- Keeps four thin leads in their duct, away from a gear that turns just above them in a pan-tilt camera.
- Datum: the pan axis, on the top face of the camera's aluminium floor. Distances run outward along the duct.
- The duct is 6 mm wide and 2.5 mm deep, with round ends. It runs from 3 mm behind the axis to 55 mm.
- The gear's underside is 1.5 mm above the floor. Its tips reach 46.8 mm from the axis, and it turns 105 degrees each way.
- The leads, up to 2 mm thick, drop in beyond the gear's rim. At the axis they turn up into a 21 mm recess in the gear.
- Five a year.

There is 1.5 mm between floor and gear, so the cover has to be thin and still stay flat over a 6 mm duct. Stainless sheet of 0.5 mm does that and leaves 1 mm to the gear. A printed plastic strip would have to be thicker to be as stiff, and would use up that gap.

It is a plain strip, 39 × 10 mm, with 1 mm corners, laser-cut and tumbled so that no burr can cut a lead. The width leaves 2 mm on each side of the duct to glue down; screw heads would stand in the gear's way.

It starts 9 mm from the axis, which leaves the leads room to bend upward. It ends at 48 mm, just past the gear's teeth, and the leads enter through the open end of the duct beyond.

CAD program (CadQuery, mm):

```python
"""Duct cover."""

import cadquery as cq

DUCT_W = 6
DUCT_COVER = (9, 48)
DUCT_COVER_T = 0.5

result = (
    cq.Workplane("XY", origin=(sum(DUCT_COVER) / 2, 0, 0))
    .rect(DUCT_COVER[1] - DUCT_COVER[0], DUCT_W + 4)
    .extrude(DUCT_COVER_T)
    .edges("|Z")
    .fillet(1)
)
```
